Two of these per unit, 1,000 a year, keep an air slide straight and stop it turning.

Take the end fixed to the slider as zero. That end sits in a loose seat, 8.2 mm across and 3 mm deep, and is held by an M4 screw that enters 6.3 mm and is tightened to 2.4 N m. The rod must be held from its other end meanwhile, through its bore.

The rod slides in a greased, hard-anodised bore: 8 H7 before coating, up to 0.025 mm tighter after it. We want 0.03 mm of running play. The bore's front edge is 13.5 mm from zero with the slide extended and 3.5 mm retracted. Its rear edge is then at 51.5 and 41.5 mm, and a bracket stands 0.5 mm behind it.

The worst force at the tool bends each rod with about 10 N m. Stroke 10 mm, 300 mm/s.

Length is what limits tilt, and the bracket limits length. At 41 mm the rod stays 0.5 mm inside the bore when retracted, and keeps 27.5 mm in it when extended.

Hardened shaft steel resists wear against the anodised bore. It is cut, tapped and slotted in its soft core, ground, thinly chromed and baked. The ground diameter is 7.94 mm: 0.03 mm for play and 0.03 mm for the coatings.

The seating end is ground in the same holding as the diameter, so it is square. That matters because the loose seat does not align the rod; the end face does.

At the tapped part, 10,000 N mm over 46 mm³ is 217 MPa, which this steel carries. The screwed face is weaker: with 3 kN of preload it starts to open at roughly 3.7 N m, well short of the worst case, so that joint limits the force at the tool and needs a test. As drawn it misses the 10 N m by 6.3 N m, and more torque can't mend that: keeping the face shut would take 8.1 kN, and an M4 screw of class 8.8 bears about 5 kN. Nor can a stronger screw: 8.1 kN on the 22 mm² of face is about 370 MPa, and the slider's aluminium yields near 275 MPa. Glue in the seat would load its wall with over 800 MPa, as it is only 3 mm deep. A foot on the rod would have to be 26 mm across to stay shut at 3 kN, and the slider is 15 mm thick.

So no rod for this seat and screw keeps its face shut under the worst force, and the lead engineer has to choose before the rods are made. Either the bracket's mount gets an overload release that lets go at a quarter of the worst force, or the slider is made thicker and the joint redesigned for the whole 10 N m. The release is the simpler, as it leaves rod and slider as they are, but it must still hold in normal work, for which the brief gives no force. At a quarter each rod bends with 2.5 N m. A third would be 3.3 N m, which is too much: a screw tightened by torque can fall 25% short of its preload, and the face then opens at 2.8 N m.

A slot 6 mm long and 1.5 mm wide takes a screwdriver from the rear. It ends inside the running face.

CAD program (CadQuery, mm):

```python
"""Guide rod. x = 0 is the end that is screwed to the slider."""

from math import radians, tan
import cadquery as cq

EDGE = 0.5
TAP_LEAD = 0.2  # countersink beyond a tapped hole's major diameter
DRILL_POINT = 118
COARSE = {4: 0.7, 5: 0.8, 6: 1}  # pitch of each metric thread
ROD_D = 8  # the bore that the rod slides in, reamed H7 before coating
GUIDE_PLAY = 0.03
COAT_ROOM = 0.03  # the rods are so much thinner again: anodising takes 0.025 of it, and the guide rods' chrome 0.005
GUIDE_D = ROD_D - GUIDE_PLAY - COAT_ROOM
ROD_SCREW = 4
ROD_TAP = 8
ROD_DRILL = 10
GUIDE_L = 41  # its end stays inside the housing when retracted
GUIDE_SLOT_L, GUIDE_SLOT_W, GUIDE_SLOT_DEPTH = 6, 1.5, 2.5  # for a 5.5 mm screwdriver from the housing's rear; it stays inside the running face


def core(thread):
    """Tap drill of a coarse thread."""
    return thread - COARSE[thread]


def point(d):
    """Height of a drill's point."""
    return d / 2 / tan(radians(DRILL_POINT / 2))


def tapped_hole(thread, tap, drill):
    """A blind tapped hole with its lead-in, from x = 0 towards -x."""
    r, c = thread / 2, core(thread) / 2
    return (
        cq.Workplane("XY")
        .polyline([(0, 0), (0, r + TAP_LEAD), (-TAP_LEAD, r), (-tap, r), (-tap, c), (-drill, c), (-drill - point(2 * c), 0)])
        .close()
        .revolve(360, (0, 0, 0), (1, 0, 0))
    )


# holds the rod while its screw is turned
slot = (
    cq.Workplane("YZ", origin=(-GUIDE_L, 0, 0))
    .slot2D(GUIDE_SLOT_L, GUIDE_SLOT_W)
    .extrude(GUIDE_SLOT_DEPTH)
)

guide_rod = (
    cq.Workplane("YZ")
    .circle(GUIDE_D / 2)
    .extrude(-GUIDE_L)
    .edges("%CIRCLE")
    .chamfer(EDGE)
    .cut(tapped_hole(ROD_SCREW, ROD_TAP, ROD_DRILL))
    .cut(slot)
)

result = guide_rod
```
